- Hinge barrel of a steel lifting arm on a duct robot.
- The arm is a channel 42 mm wide outside with 2 mm cheeks. Its end is rounded to a 14 mm radius about the hinge's axis.
- Two bought flanged bushes run in the barrel: 12 mm bore, 14 mm outside, 8 mm long, with flanges 20 x 1. They need an H7 seat.
- They turn on a fixed journal 46.6 mm long, clamped between two lugs.
- Load: up to 900 N from the lift. The arm swings 78 degrees, slowly, in dust.
- Both bushes must stay in line once the arm is finished.
- Yearly need: 200.

The barrel joins both cheeks, so it is welded in, and S355 suits that. It is turned to 20 mm, the size of the bushes' flanges. That leaves a 3 mm wall round the 14 mm seat and about 4 mm of cheek outside it.

Length follows from the journal. The barrel is 44.2 mm long; with two 1 mm flanges that makes 46.2, so the arm has 0.4 mm of end play in 46.6. It also stands 1.1 mm proud of each cheek, which gives the weld an edge to run on.

Welding would pull finished seats out of line. The barrel is therefore turned with a pilot hole only, and both seats are drilled and reamed in one pass afterwards. A 1 mm chamfer at each mouth leads the bush in and clears the root of its flange.

The bushes see 900 / (2 x 12 x 8) = 5 MPa, so nothing larger is needed.

The model, in build123d:

```python
"""Pivot boss, drawn as it is after welding and reaming; the lathe leaves only a pilot hole in place of the 14 mm bore."""

from build123d import *

BOSS_D = 20
BOSS_L = 44.2
BUSH_D = 14
BUSH_FLANGE = 1
UP = (Align.CENTER, Align.CENTER, Align.MIN)


def rounds(*steps, mode=Mode.ADD):
    """Cylinders about z, each (diameter, from, to)."""
    for d, low, high in steps:
        with Locations((0, 0, low)):
            Cylinder(d / 2, high - low, align=UP, mode=mode)


def rims(builder, *circles):
    """The circular edges about z at each (diameter, height)."""
    return [e for e in builder.edges().filter_by(GeomType.CIRCLE) if any(abs(2 * e.radius - d) < 0.002 and (e.arc_center - Vector(0, 0, z)).length < 0.002 for d, z in circles)]


def sleeve(d, bore, length, edge=0.3):
    with BuildPart() as tube:
        rounds((d, 0, length))
        rounds((bore, 0, length), mode=Mode.SUBTRACT)
        chamfer(rims(tube, (d, 0), (d, length)), edge)
    return tube.part


with BuildPart() as boss:
    add(sleeve(BOSS_D, BUSH_D, BOSS_L))
    chamfer(rims(boss, (BUSH_D, 0), (BUSH_D, BOSS_L)), BUSH_FLANGE)

result = boss.part
```
